A fixed gripper finger, 24 mm thick, hangs under the deck plate of an underwater vehicle between two side plates. Design the side plate; one drawing should serve both sides.

Datum: the middle deck screw, at the deck's underside.
- Deck: three M4 screws from above, 15 mm apart along the vehicle and 17 mm from the finger's middle plane. They reach 12 mm below the deck.
- Finger: its flank lies 12 mm from the middle plane. Two M4 bolts cross it and both side plates, 28 mm below the deck: one 8 mm ahead of the datum, one 17 mm behind it.
- The finger is 36 mm high here and runs from 48 mm ahead to 27 mm behind.
- Load on each plate: 43 N forward from the gripper's drive, whose rod runs 30 mm above the datum, and 5 N down at 176 mm ahead.
- Fresh water; four a year.

The deck screws stand 5 mm outside the finger's flank, so a plate 10 mm thick puts them in the middle of its edge, with 3 mm of wall on each side of an M4 thread. I rout it from acetal sheet, which holds threads well and does not corrode.

It is 62 mm long, from 37 mm ahead of the datum to 25 mm behind, and 36 mm high like the finger. The lower front corner is rounded to 25 mm, because no bolt needs material there.

Three threads, 14 mm deep, are tapped into the top edge and take the screws' 12 mm. Their core holes end well above the two 4.5 mm cross holes. The payload tips the plate with 5 x 176 = 880 N mm, and the drive tips it the same way with 43 x 30 = 1290 N mm. Over the 30 mm between the outer screws these 2170 N mm make about 72 N, which is little for an M4 thread in acetal. With the cross holes plain and both faces alike, the plate fits either side.

The part in CadQuery (millimetres):

```python
"""Finger mount. Ahead is -x, up is +y, and z runs through the thickness; the brief's datum lies at (-197, -4, 5)."""

import cadquery as cq

PLATE_T = 4
M4 = 4.5
TAP_DEEP = 14  # of blind M4 threads
LAYER = 10
FINGER_BOLTS = [(-205, -32), (-180, -32)]
CRADLE_SCREW_Y = (-212, -197, -182)


def drilled(plane, points, d, depth):
    """Drill bodies from each point of the workplane along its normal."""
    return plane.pushPoints(points).circle(d / 2).extrude(depth)


def tapped(plane, points, d, depth, pitch):
    """Blind threads, with the core hole three pitches deeper."""
    return drilled(plane, points, d, depth).union(drilled(plane, points, d - pitch, depth + 3 * pitch))


mount = (
    cq.Workplane("XY")
    .polyline([(-172, -PLATE_T), (-234, -PLATE_T), (-234, -40), (-172, -40)])
    .close()
    .extrude(LAYER)
    .edges("|Z and <X and <Y")
    .fillet(25)
    .edges("|Z and >X and <Y")
    .fillet(3)
)
mount = mount.cut(drilled(cq.Workplane("XY"), FINGER_BOLTS, M4, LAYER))

top = cq.Workplane("XZ", origin=(0, -PLATE_T, 0))
mount = mount.cut(tapped(top, [(y, LAYER / 2) for y in CRADLE_SCREW_Y], 4, TAP_DEEP, 0.7))

result = mount
```
